When the safety valve of a steam steriliser lifts, its steam has to leave the cabinet downward, away from people and wiring. This pipe leads it there.

Positions are (x, y) from the chamber's axis, y to the rear; heights from the floor.
- Start: the valve's 15 mm compression socket, bore 13 mm, facing rearward at x = −215.5, height 982. Its face is at y = 229 and the pipe's seat 12 mm deeper.
- End: below the cabinet's floor sheet (height 100 to 103), through a 22 mm hole at (−215.5, 292), and at least 50 mm above the ground.
- A plate carrying electrical gear stands at y = 325.
- Steam at up to 2.7 bar and about 140 °C, seldom and briefly.
- Nothing may narrow the way out, and no condensate may collect.

We need 300 a year.

Tube of 15 × 1 mm fits the compression socket and has the same 13 mm bore as the valve's outlet, so the steam meets no step. Pressure hardly loads it: 0.27 × 6.5 / 1 is under 2 MPa. Hot wet steam and no coating inside call for 316L.

One bend is enough. From its seat the pipe runs 75 mm rearward, turns, and falls 902 mm to end 80 mm above the ground, 20 mm below the floor sheet. After the bend it only falls, so water runs out.

The bend's radius is 45 mm, three diameters, which a CNC bender makes without flattening the tube. It leaves 18 mm of straight pipe in front of the socket for the nut and olive.

The long leg passes the 22 mm hole with 3.5 mm to spare all round and stays 25 mm in front of the electrical plate.

The part in build123d (millimetres):

```python
"""Relief pipe, drawn upside down: the origin is the middle of its open lower end, -z points up and +y to the cabinet's front."""

from build123d import *

G14, G12, G112 = (13.157, 1.337, 11.8), (20.955, 1.814, 19.1), (47.803, 2.309, 45.25)
PORT_R = 257
SMALL_BOSS, VENT_BOSS, RELIEF_BOSS = (22, 33, G14, 14), (32, 36, G12, 16), (32, 54, G12, 16)
HEATER_BOSS = (60, 34, G112, 34)
RINGS = {G14: (14.2, 18, 1.5), G112: (48.3, 55, 2)}  # DIN 7603 sealing rings: bore, outside, thickness
TAPER_GAP = 2  # R1/2 fittings seal in the thread, so they can be turned to their pipes; they stand so far off the boss
PORTS = {
    "relief": (138, 930, RELIEF_BOSS), "vent": (54, 920, VENT_BOSS),
    "transmitter": (2, 924, SMALL_BOSS), "load probe": (349, 899, SMALL_BOSS), "gauge": (180, 800, SMALL_BOSS),
    "low water": (119, 332, SMALL_BOSS), "full water": (110, 364, SMALL_BOSS),
    "control": (4, 405, SMALL_BOSS), "record": (355, 405, SMALL_BOSS),
    "switch": (310, 900, SMALL_BOSS), "vacuum": (230, 900, SMALL_BOSS), "heater": (90, 298, HEATER_BOSS),
}
PIPE_D, PIPE_WALL, PIPE_BEND, PIPE_IN, PIPE_LOW = 15, 1, 45, 12, 80
RISER_OUT, RISER_UP, RELIEF_Y = 31, 22, 292  # the elbow that stands the safety valve upright, and where its pipe drops
VALVE_OUT = 28
VALVE_DROP = 35


def facing(origin, z_dir, x_dir):
    return Location(Plane(origin, x_dir, z_dir))


def on_side(side, x, y, z):
    return facing((x, y, z), (side, 0, 0), (0, side, 0))


def radial(angle, r, z):
    """z points away from the chamber's axis, y up."""
    return Rot(0, 0, angle) * on_side(1, r, 0, z)


def seat(name):
    """The face of a boss."""
    return radial(PORTS[name][0], PORT_R, PORTS[name][1])


def port(name):
    """The shoulder of the fitting in it."""
    size = PORTS[name][2][2]
    return seat(name) * Pos(0, 0, RINGS[size][2] if size in RINGS else TAPER_GAP)


SAFETY_VALVE = Pos((port("relief") * Pos(0, RISER_UP + TAPER_GAP, RISER_OUT)).position) * Rot(0, 0, 180)
PIPE_SEAT = VALVE_DROP - PIPE_IN  # from a fitting's axis to the end of its pipe
RELIEF_LEGS = (SAFETY_VALVE.position.Z + VALVE_OUT - PIPE_LOW, RELIEF_Y - PIPE_SEAT - SAFETY_VALVE.position.Y)


def bent_pipe(drop, reach):
    with BuildPart() as pipe:
        with BuildLine():
            FilletPolyline((0, 0, 0), (0, 0, -drop), (0, reach, -drop), radius=PIPE_BEND)
        with BuildSketch():
            Circle(PIPE_D / 2)
            Circle(PIPE_D / 2 - PIPE_WALL, mode=Mode.SUBTRACT)
        sweep()
    return pipe.part


result = bent_pipe(*RELIEF_LEGS)
```
